- Half of a fixed vane row in the high-compression end of a turbine pump. Two halves close the circle round a one-piece rotor that is already in place, so each slides in from the side.
- Datum: the face it rests on, a ring 106.6 to 110.5 mm in diameter.
- A second ring, bored 106.6 mm with a 110.6 mm nest, presses on the rim from above.
- Rotor hub: 78 mm across. Rotor blades: 105 mm across, ending 1 mm below the datum and starting again 3.5 mm above it. Nothing may touch at 48,000 rpm.
- The rotor blades rise clockwise, seen from above. The vanes must slope against them, at a low angle for compression.
- High vacuum, with gentle venting.
- 2,400 a year; no stamping dies.

At 2,400 a year without dies, the vanes are cut and bent out of the sheet itself. The laser slits each one free on three sides, 0.4 mm wide, and the fourth side bends up along its spoke. Soft 5052-H32, 0.46 mm thick, takes a bend radius of one thickness.

Each half has 20 vanes at 22°. Their tips rise 2.6 mm above the seat, which leaves 0.9 mm to the blades above. Spokes 2 mm wide join a 2.5 mm inner ring to the rim and keep the vanes in place.

The inner edge is 80 mm across, 1 mm clear of the hub all round. The outside is 110.3 mm, to drop into the 110.6 mm nest, so 1.85 mm of rim is clamped. Each half stops 0.1 mm short of the centre line, and the two never push each other out of place.

The model, in CadQuery:

```python
"""Lower stator half."""

from math import cos, radians, tan
import cadquery as cq

K_FACTOR = 0.38  # sheet is bent at a radius of one thickness
TIP_BORE = 106.6
SPOKE, SPLIT = 2, 0.1  # stator halves
STATOR_D, STATOR_RING, GAP = 110.3, 2.5, 1
STAGES = {
    "lower": dict(pitch=7.5, sheet=0.46, slit=0.4, hub=78, row=3, blades=32, blade_angle=20, vanes=20, vane_angle=22),
    "middle": dict(pitch=9.5, sheet=0.76, slit=0.6, hub=56, row=4, blades=26, blade_angle=25, vanes=20, vane_angle=28),
    "upper": dict(pitch=12, sheet=0.76, slit=0.6, hub=36, row=5.5, blades=20, blade_angle=32, vanes=18, vane_angle=36),
    "inlet": dict(pitch=16, sheet=0.76, hub=36, row=9.5, blades=16, blade_angle=36),
}


def vane_window(stage):
    """From and to along its spoke, and the slope of its far side."""
    pitch = radians(180 / stage["vanes"])
    return stage["hub"] / 2 + GAP + STATOR_RING, TIP_BORE / 2 * cos(pitch), tan(pitch)


def make_stator_half(kind):
    """Each vane is slit free on three sides and bent up along its spoke."""
    stage = STAGES[kind]
    angle, sheet, slit = stage["vane_angle"], stage["sheet"], stage["slit"]
    inner, outer, slope = vane_window(stage)
    root, tip = inner + slit, outer - slit
    used = SPOKE + slit + radians(angle) * (1 + K_FACTOR) * sheet
    hinge = (0, SPOKE, 2 * sheet), (1, SPOKE, 2 * sheet)
    leaf = (
        cq.Workplane("XY", origin=(0, SPOKE, 0))
        .polyline([(root, 0), (tip, 0), (tip, tip * slope - used), (root, root * slope - used)])
        .close()
        .extrude(sheet)
        .rotate(*hinge, angle)
    )
    vane = (
        cq.Workplane("XZ", origin=(0, SPOKE, 0))
        .polyline([(root, 0), (tip, 0), (tip, sheet), (root, sheet)])
        .close()
        .revolve(angle, (0, 2 * sheet, 0), (1, 2 * sheet, 0))
        .union(leaf)
    )
    window = (
        cq.Workplane("XY")
        .polyline([(inner, SPOKE), (outer, SPOKE), (outer, outer * slope), (inner, inner * slope)])
        .close()
        .extrude(sheet)
    )
    half = (
        cq.Workplane("XY")
        .circle(STATOR_D / 2)
        .circle(stage["hub"] / 2 + GAP)
        .extrude(sheet)
        .intersect(
            cq.Workplane("XY", origin=(0, SPLIT, 0))
            .box(2 * STATOR_D, STATOR_D, sheet, centered=(True, False, False))
        )
    )
    turns = [i * 180 / stage["vanes"] for i in range(stage["vanes"])]
    for turn in turns:
        half = half.cut(window.rotate((0, 0, 0), (0, 0, 1), turn))
    for turn in turns:
        half = half.union(vane.rotate((0, 0, 0), (0, 0, 1), turn))
    return half


lower_half = make_stator_half("lower")

result = lower_half
```
